Needed: 20,000 small pinions a year for the second reduction in a servo's gear train, running in grease on a fixed 1.98 mm pin.

Heights are from the brass face that it turns on.
- It drives a 48-tooth wheel, module 0.3, 20 degrees, profile shift +0.13, on an axis 9.15 mm away, at 4 to 1. That wheel's teeth lie from 1.2 to 2.3 mm.
- It carries, and is turned by, a 0.8 mm thick steel wheel lying from 0.1 to 0.9 mm, whose hole can be cut to suit.
- Another gear turns on its top end, at 2.7 mm.
- A large wheel passes close by: its underside is at 2.75 mm, and its rim comes within 2.18 mm of the pin's axis. Allow 0.2 mm of end play.
- Torque 0.083 N m at stall; up to 4,760 rpm.

4 to 1 into 48 teeth means 12 teeth. Unshifted, so few would be undercut, so the profile is shifted by +0.4, which makes the tips 4.44 mm across.

The tooth force is 0.083 N m / 1.8 mm = 46 N, roughly 420 MPa at the root over 1.1 mm of face. That and the running on a pin call for 16MnCr5, turned, hobbed, case-hardened and ground.

Over the lowest 0.9 mm the teeth are shortened to 3.8 mm across. The wheel is pressed on there against the step, with notches for the teeth, so the torque doesn't hang on friction. Pressing closes the bore a little, so it is reamed to 2.02 mm.

At the top the tips reach 2.22 mm from the axis, just under the large wheel's rim, and end play could make them touch. A 0.45 mm chamfer takes the corner away.

The part in build123d (millimetres):

```python
"""Pinion 1."""

import math
from collections import namedtuple
from build123d import *

Pin = namedtuple("Pin", "bore play length")
CENTRE_PIN, FAR_PIN = Pin(2.0, 0.02, 15.0), Pin(1.5, 0.03, 9.7)  # plain, and shut in between the floors of their seats
FAR_INSERT_Z = 28.9
Gear, PRESSURE_ANGLE = namedtuple("Gear", "teeth module shift backlash", defaults=[0.025]), 20
PINION_1 = Gear(12, 0.3, 0.4)
PINION_2 = Gear(12, 0.3, 0.3)
PINION_3 = Gear(16, 0.3, 0.3, 0.015)
WHEEL_1_T = 0.8
WHEEL_3_T = 2.0
PINION_1_L, PINION_2_L, PINION_3_L = 2.7, 4.7, 7.5
SEAT_1, SEAT_2, SEAT_3 = 3.8, 3.8, 5.0  # the pinions' teeth are shortened to this where the wheel sits
THRUST = 0.1
WHEEL_2_Z = 24.6
HAT_H = 6.5
TOOTH_CHAMFER, PINION_1_CHAMFER = 0.25, 0.45  # the larger keeps pinion 1 out of the output wheel's teeth through its end play
BORE_CLOSURE = 0.02  # pinions 1 and 3 are reamed so much over, as their bores close when the wheels are pressed on


def polar(r, angle):
    return (r * math.cos(math.radians(angle)), r * math.sin(math.radians(angle)))


def tip_r(gear):
    return gear.module * (gear.teeth / 2 + 1 + gear.shift)


def root_r(gear):
    return tip_r(gear) - 2.25 * gear.module


def base_r(gear):
    return gear.module * gear.teeth / 2 * math.cos(math.radians(PRESSURE_ANGLE))


def half_tooth(gear, r):
    """Half the angle of an involute tooth at radius r."""
    alpha, beta = math.radians(PRESSURE_ANGLE), math.acos(base_r(gear) / max(r, base_r(gear)))
    thick = gear.module * (math.pi / 2 + 2 * gear.shift * math.tan(alpha)) - gear.backlash
    return math.degrees(thick / (gear.module * gear.teeth) + math.tan(alpha) - alpha - math.tan(beta) + beta)


def tooth_gaps(gear):
    """All the gaps of a gear whose first tooth points along +x."""
    pitch, root, start = 360 / gear.teeth, root_r(gear), max(root_r(gear), base_r(gear))
    radii = [start + (tip_r(gear) + 0.01 - start) * share for share in (0, 0.1, 0.3, 0.6, 1)]
    near = [polar(r, half_tooth(gear, r)) for r in radii]
    far = [polar(r, pitch - half_tooth(gear, r)) for r in radii]
    feet = [polar(root, half_tooth(gear, root)), polar(root, pitch - half_tooth(gear, root))]
    with BuildSketch() as gap:
        with BuildLine():
            Spline(near)
            Polyline(near[-1], polar(tip_r(gear) + 0.3, pitch / 2), far[-1])
            Spline(far)
            Polyline(*([near[0], *feet, far[0]] if start > root else feet))
        make_face()
    with BuildSketch() as gaps:
        with PolarLocations(0, gear.teeth):
            add(gap.sketch)
    return gaps.sketch


def pinion_profile(gear, length, seat, seat_l, end_chamfer):
    """Radius and height of a pinion's blank; its wheel is pressed on against the step."""
    return [(seat / 2 - 0.1, 0), (seat / 2, 0.1), (seat / 2, seat_l), (tip_r(gear), seat_l),
            (tip_r(gear), length - end_chamfer), (tip_r(gear) - end_chamfer, length)]


PINIONS = {1: (PINION_1, PINION_1_L, SEAT_1, THRUST + WHEEL_1_T, PINION_1_CHAMFER),
           2: (PINION_2, PINION_2_L, SEAT_2, WHEEL_2_Z + HAT_H - FAR_INSERT_Z, TOOTH_CHAMFER),
           3: (PINION_3, PINION_3_L, SEAT_3, THRUST + WHEEL_3_T, TOOTH_CHAMFER)}
PINION_BORES = {1: CENTRE_PIN.bore + BORE_CLOSURE, 2: FAR_PIN.bore, 3: CENTRE_PIN.bore + BORE_CLOSURE}
number = 1

(gear, length, *_), r = PINIONS[number], PINION_BORES[number] / 2
with BuildPart() as part:
    with BuildSketch(Plane.XZ):
        Polygon((r, 0), *pinion_profile(*PINIONS[number]), (r, length), align=None)
    revolve(axis=Axis.Z)
    extrude(tooth_gaps(gear), amount=length, dir=(0, 0, 1), mode=Mode.SUBTRACT)

result = part.part
```
